The elastic element of a six-axis force sensor must strain measurably under 300 N and 12 N m, and survive 24 N m with the help of six 3.5 mm stop pins. Depths count from the sensor's front: it sits 16 mm deep in a 71 mm housing bore, held by six M2.5 on a 64.6 mm circle from 0°, with the pins set radially between them at 7.3 mm. The loaded flange, 57 mm across and 10.3 mm deep at its edge, may touch only a central seat at 7 mm, with a 25 mm centring and four M3 on a 31 mm circle from 45°; a 16 mm tube passes the centre without contact, four gauge foils need flat beams, and a circuit board stands behind on four M2 at 26 mm radius from 45°. Each of the 100 sensors a year takes one.

Strain should be high and fully elastic, which points to 7075. The body is turned, slotted, and then milled free from the front, all in one piece, so no joint can slip and shift the zero.

A 28 mm square hub hangs in a 6.5 mm rim on four spokes, 4 mm wide, 5 mm deep and 11 mm long. Each spoke ends on a blade 0.8 mm thick and 16 mm long. The blade gives way along the spoke, so the spoke mainly bends. Under 12 N m two spokes take 240 N each at their ends: 240 × 11 / 16.7 mm³ = 158 MPa. An axial 300 N gives 50 MPa, and 300 N across the axis 150 × 11 / 13.3 mm³ = 124 MPa. That leaves room for the overload before the pins touch.

The 58 mm recess clears the flange by 0.5 mm all round, and the web starts 0.7 mm behind its edge. The 19 mm bore clears the tube.

The part in FreeCAD (millimetres):

```python
"""Spring body. Four spokes bend as cantilevers from the hub; their blades give way along them. Rated 300 N and 12 N m."""

import math

import FreeCAD as App
import Part
from FreeCAD import Vector

CLEARANCE = {2: 2.4, 2.5: 2.9, 3: 3.4, 4: 4.5, 6: 6.6}
SLIP = 0.04
LEAD_IN = 0.3
RING_SEAT = 71
RIM_BOLT_R = 32.3
BODY_L, BODY_RECESS, SPOKE_X, SPOKE_W, SPOKE_R = 16, 58, 11, 4, 25  # spring body
BLADE_T, BLADE_L, BLADE_GAP = 0.8, 16, 2.2  # the flexure that each spoke ends on
HUB_HALF, HUB_CORNER, HUB_BOLT_R, HUB_SPIGOT, CABLE_BORE = 14, 2, 15.5, 2, 19
TOOL_T = 8
TOOL_PROUD = 1
OVERLOAD_PINS = 6
OVERLOAD_X = 7.3
OVERLOAD_D = 3.5
TOOL_FACE = dict(circle=40, centring=25, spigot=4, dowel=6)  # ISO 9409-1-40-4-M6
SENSOR_POST_R = 26
SENSOR_POST_ANGLES = (45, 135, 225, 315)


def outline(corners):
    """A face through corners (u, v, radius)."""
    points = [Vector(u, v, 0) for u, v, _ in corners]
    arcs = []
    for i, (_, _, radius) in enumerate(corners):
        p = points[i]
        back = (points[i - 1] - p).normalize()
        ahead = (points[(i + 1) % len(points)] - p).normalize()
        half = back.getAngle(ahead) / 2
        reach = radius / math.tan(half)
        middle = p + (back + ahead).normalize() * (radius / math.sin(half) - radius)
        arcs.append((p + back * reach, middle, p + ahead * reach))
    edges = []
    for i, arc in enumerate(arcs):
        edges.append(Part.Arc(*arc).toShape())
        edges.append(Part.LineSegment(arc[2], arcs[(i + 1) % len(arcs)][0]).toShape())
    return Part.Face(Part.Wire(edges))


def polar(radius, angle):
    return radius * math.cos(math.radians(angle)), radius * math.sin(math.radians(angle))


def circle_of(radius, count, start=0):
    return [polar(radius, start + 360 * k / count) for k in range(count)]


def turned(profile):
    """The half section of a turned piece from (diameter, z) or (diameter, z, chamfer)."""
    corners = [Vector(d / 2, 0, z) for d, z, *_ in profile]
    points = []
    for i, (_, _, *edge) in enumerate(profile):
        p = corners[i]
        if edge:
            points.append(p + (corners[i - 1] - p).normalize() * edge[0])
            points.append(p + (corners[(i + 1) % len(corners)] - p).normalize() * edge[0])
        else:
            points.append(p)
    return Part.Face(Part.makePolygon(points + points[:1]))


RIM_WELL = (5, 2.7)  # DIN 974 counterbore of an M2.5 cap screw
HUB_X = TOOL_T - TOOL_PROUD
BODY_PROFILE = [(CABLE_BORE, HUB_X - HUB_SPIGOT), (TOOL_FACE["centring"] - SLIP, HUB_X - HUB_SPIGOT, LEAD_IN), (TOOL_FACE["centring"] - SLIP, SPOKE_X),
                (BODY_RECESS, SPOKE_X), (BODY_RECESS, 0, 0.5), (RING_SEAT - SLIP, 0, LEAD_IN), (RING_SEAT - SLIP, BODY_L, 0.5), (CABLE_BORE, BODY_L, 1)]
HUB_BOLTS, SENSOR_POSTS = circle_of(HUB_BOLT_R, 4, 45), [polar(SENSOR_POST_R, a) for a in SENSOR_POST_ANGLES]
OVERLOAD_ANGLES = [360 * (k + 0.5) / OVERLOAD_PINS for k in range(OVERLOAD_PINS)]
RIM_T = (RING_SEAT - BODY_RECESS) / 2
BODY_SLOT = [(HUB_HALF, HUB_HALF - HUB_CORNER, 1), (HUB_HALF, SPOKE_W / 2, 1.6), (SPOKE_R, SPOKE_W / 2, 1.6), (SPOKE_R, BLADE_L / 2, 2)]

ORIGIN, UP = Vector(0, 0, 0), Vector(0, 0, 1)

body = turned(BODY_PROFILE).revolve(ORIGIN, UP, 360)
hub = Part.makeBox(2 * HUB_HALF, 2 * HUB_HALF, SPOKE_X - HUB_X, Vector(-HUB_HALF, -HUB_HALF, HUB_X))
hub = hub.cut(Part.makeCylinder(CABLE_BORE / 2, BODY_L))
body = body.fuse(hub).removeSplitter()

pocket = outline(BODY_SLOT + [(v, u, radius) for u, v, radius in BODY_SLOT[::-1]]).extrude(Vector(0, 0, BODY_L))

# the gap behind each blade, with round ends
inner = SPOKE_R + BLADE_T
outer = inner + BLADE_GAP
middle = inner + BLADE_GAP / 2
straight = (BLADE_L - BLADE_GAP) / 2
gap = Part.Face(Part.Wire([
    Part.LineSegment(Vector(outer, -straight, 0), Vector(outer, straight, 0)).toShape(),
    Part.Arc(Vector(outer, straight, 0), Vector(middle, BLADE_L / 2, 0), Vector(inner, straight, 0)).toShape(),
    Part.LineSegment(Vector(inner, straight, 0), Vector(inner, -straight, 0)).toShape(),
    Part.Arc(Vector(inner, -straight, 0), Vector(middle, -BLADE_L / 2, 0), Vector(outer, -straight, 0)).toShape(),
])).extrude(Vector(0, 0, BODY_L))

body = body.cut([s.rotated(ORIGIN, UP, 90 * k) for s in (pocket, gap) for k in range(4)]).removeSplitter()

holes = []
for x, y in circle_of(RIM_BOLT_R, 6):
    holes.append(Part.makeCylinder(CLEARANCE[2.5] / 2, BODY_L, Vector(x, y, 0)))
    holes.append(Part.makeCylinder(RIM_WELL[0] / 2, RIM_WELL[1], Vector(x, y, 0)))
for x, y in HUB_BOLTS:
    holes.append(Part.makeCylinder(CLEARANCE[3] / 2, BODY_L, Vector(x, y, 0)))
for x, y in SENSOR_POSTS:
    holes.append(Part.makeCylinder(1, BODY_L, Vector(x, y, 0)))  # M2
for a in OVERLOAD_ANGLES:
    seat = Vector(*polar(RING_SEAT / 2, a), OVERLOAD_X)
    holes.append(Part.makeCylinder(OVERLOAD_D / 2, RIM_T + 1, seat, Vector(*polar(-1, a), 0)))

result = body.cut(holes).removeSplitter()
Part.show(result)
```
